- Keeps dust and steel swarf off the magnets of a linear motor and lets a fitter wipe the track clean.
- Datum: floor of the rail's channel, which is 37 mm wide, 0.5 mm deep and 298 mm long between two end plates.
- Eighteen magnets stand 4 mm high along the middle, 32 mm across, with alternating poles. A spacer frame round them is 35.8 mm wide and 3 mm high.
- The moving iron core passes 5 mm above the channel floor at up to 4 m/s. Running air must be at least 0.6 mm.
- Every tenth of a millimetre between magnet and core costs motor force.
- It must not short the magnets' field.
- 500 a year.

Only 1 mm lies between magnets and core, so the cover must be thin and non-magnetic. I use 0.3 mm stainless 304, which leaves 0.7 mm of air. It is laser cut as a flat strip and both long edges are folded, so no forming tool is needed.

The folded strip is 36.8 mm wide, 0.1 mm clear of the channel on each side, and 36.2 mm inside, so it drops over the frame. Its length of 297.6 mm leaves 0.2 mm at each end plate.

The edges reach into the channel but stop 0.3 mm above its floor. The cover therefore rests on the magnets, where it is glued, and cannot stand up on its edges and rise towards the core. The inside bend radius is 0.4 mm.

The part in build123d (millimetres):

```python
"""Track cover."""

from build123d import *

STROKE = 110
CARRIAGE_L = 176
BUFFER_L = 6
PROFILE_L = STROKE + CARRIAGE_L + 2 * BUFFER_L
TRACK_W = 37
MAGNET_T = 4
TRACK_L = PROFILE_L - 0.4
COVER_W, COVER_T, COVER_R = TRACK_W - 0.2, 0.3, 0.4
COVER_H = MAGNET_T + COVER_T
COVER_LIFT = 0.3  # the edges stop short of the channel's floor, so the cover lies on the magnets

with BuildPart() as cover:
    with BuildSketch(Plane.YZ) as section:
        Rectangle(COVER_W, COVER_H, align=(Align.CENTER, Align.MIN))
        fillet(section.vertices().group_by(Axis.Y)[-1], COVER_R + COVER_T)
        Rectangle(COVER_W - 2 * COVER_T, MAGNET_T, align=(Align.CENTER, Align.MIN), mode=Mode.SUBTRACT)
        fillet(section.vertices().filter_by(lambda v: abs(v.Y - MAGNET_T) < 1e-6), COVER_R)
        Rectangle(TRACK_W, COVER_LIFT, align=(Align.CENTER, Align.MIN), mode=Mode.SUBTRACT)
    extrude(amount=TRACK_L / 2, both=True)

result = cover.part
```
